- This part holds a ball bearing's inner ring against a shoulder on a tiny lead screw, from the screw's tip.
- Datum: the bearing's outer face, positive toward the tip.
- Screw: 1.0 mm journal up to 0.4 mm, run-out to 0.8 mm, then M1 x 0.25 up to 4.25 mm.
- Bearing: inner ring 1.0 to 1.6 mm across; the fixed outer ring begins at 2.4 mm.
- A fixed wall with a 2.0 mm hole stands from 0 to 0.7 mm. Beyond it the space is free.
- Clamp force 25 N, from a tightening torque of 5 mN m. Stall adds 12 N of thrust, either way. Should a fault run the screw's nut into a stop at full speed, the thrust is 50 N and stays until the screw is backed off.
- It turns at up to 15,750 rpm and reverses constantly. Thread lock on the tip must stay clear of the bearing.
- 100,000 a year.

The clamping face must reach through a 2.0 mm hole and touch only the inner ring. A neck of 1.65 mm clears the hole by 0.175 mm all round and stays well inside the outer ring.

It is turned from free-cutting brass. The face, the bore and the thread are cut in one chucking, so the face runs square to the thread and does not tilt the bearing.

- **Plain bore:** 1.05 mm for the first 1.1 mm. It passes the journal's end and the thread's run-out, so the collar seats on the bearing and not on the screw.
- **Thread:** the remaining 2.0 mm, or eight turns of M1 x 0.25.
- **Pressure on the inner ring:** clamp and stall thrust together, 37 N on 1.14 mm², make at most 32 MPa. A run into a stop makes it at most 75 N and 66 MPa, still well under the brass's yield point of 120 MPa or more.
- **Head:** 2.0 mm across from 1.9 mm onward, well outside the wall, with a 0.15 mm chamfer.

The total length of 3.1 mm puts the thread lock at the outer end, far from the balls.

The part in FreeCAD (millimetres):

```python
"""Collar."""

import FreeCAD as App
import Part
from FreeCAD import Vector

TIP_THREAD_D = 1.0
COLLAR_D, COLLAR_L, COLLAR_CHAMFER = 2.0, 3.1, 0.15
NECK_D, NECK_L = 1.65, 1.9
COLLAR_BORE, COLLAR_BORE_L = 1.05, 1.1  # it clears the journal's end and the thread's run-out

collar = Part.makeCylinder(NECK_D / 2, NECK_L)
collar = collar.fuse(
    Part.makeCylinder(COLLAR_D / 2, COLLAR_L - NECK_L, Vector(0, 0, NECK_L))
).removeSplitter()
top_edges = [e for e in collar.Edges if abs(e.CenterOfMass.z - COLLAR_L) < 1e-4]
collar = collar.makeChamfer(COLLAR_CHAMFER, top_edges)
collar = collar.cut(Part.makeCylinder(TIP_THREAD_D / 2, COLLAR_L))
collar = collar.cut(Part.makeCylinder(COLLAR_BORE / 2, COLLAR_BORE_L))

result = collar.removeSplitter()
Part.show(result)
```
